Job: the front roller of a robot vacuum cleaner, which rolls on hard floors and thin rugs and swivels whenever the robot turns on the spot.

It turns freely on a fixed steel pin, 2 mm in diameter, whose centre is 9 mm above the floor. Two fork cheeks stand 12.5 mm apart at the pin, and the fork's plate is 10.8 mm above the pin's centre. The heaviest load is about 6 N, when the roller meets a 4 mm sill. Dust and hair get in, and nobody will oil it. It should not mark floors or scrub as it swivels. The yearly number is 100,000.

The pin's height sets the diameter at 18 mm. The tread is crowned and falls by 1.2 mm toward its edges. The roller thus touches a hard floor near its middle and swivels with little scrubbing.

Moulded PA6 runs dry on steel. Over a hub 12 mm long, 6 N gives 6/(2 x 12) = 0.25 MPa, which is low. The bore is 2.2 mm, for a free fit on the pin. The hub is slightly longer than the 11.4 mm rim, so only its small end faces can rub on the cheeks, with about 0.2 mm to spare on each side.

A solid roller would sink as it cools and lose its roundness. Rim and hub are therefore thin and joined by a 1.8 mm web in the middle. Both sides are alike, so the mould parts at the crown and the roller fits either way round.

The model, in OpenSCAD:

```openscad
// Caster roller, drawn with its axle upright along z; the origin is the middle of its bore.

$fn = 96;

PLAY = 0.2;  // running fits, on the diameter
PIN_D = 2;
ROLLER_D = 18;
ROLLER_W = 12;
ROLLER_WEB = 1.8;

r = ROLLER_D / 2;
half = ROLLER_W / 2;
bore = (PIN_D + PLAY) / 2;

// crowned tread: an arc that bulges by crown over the width of the rim
crown = 1.2;
rim = half - 0.3;
crown_r = (rim * rim + crown * crown) / (2 * crown);
crown_a = asin(rim / crown_r);
steps = 24;

module profile() {
    tread = [for (i = [1 : steps - 1])
        let (a = crown_a * (2 * i / steps - 1))
        [r - crown_r + crown_r * cos(a), crown_r * sin(a)]];
    side = [
        [r - crown, rim],
        [r - 2.6, rim],
        [r - 2.8, ROLLER_WEB / 2],
        [bore + 1.7, ROLLER_WEB / 2],
        [bore + 1.5, half],
        [bore, half]
    ];
    other_side = [for (i = [len(side) - 1 : -1 : 0]) [side[i][0], -side[i][1]]];
    polygon(concat(tread, side, other_side));
}

rotate_extrude() profile();
```
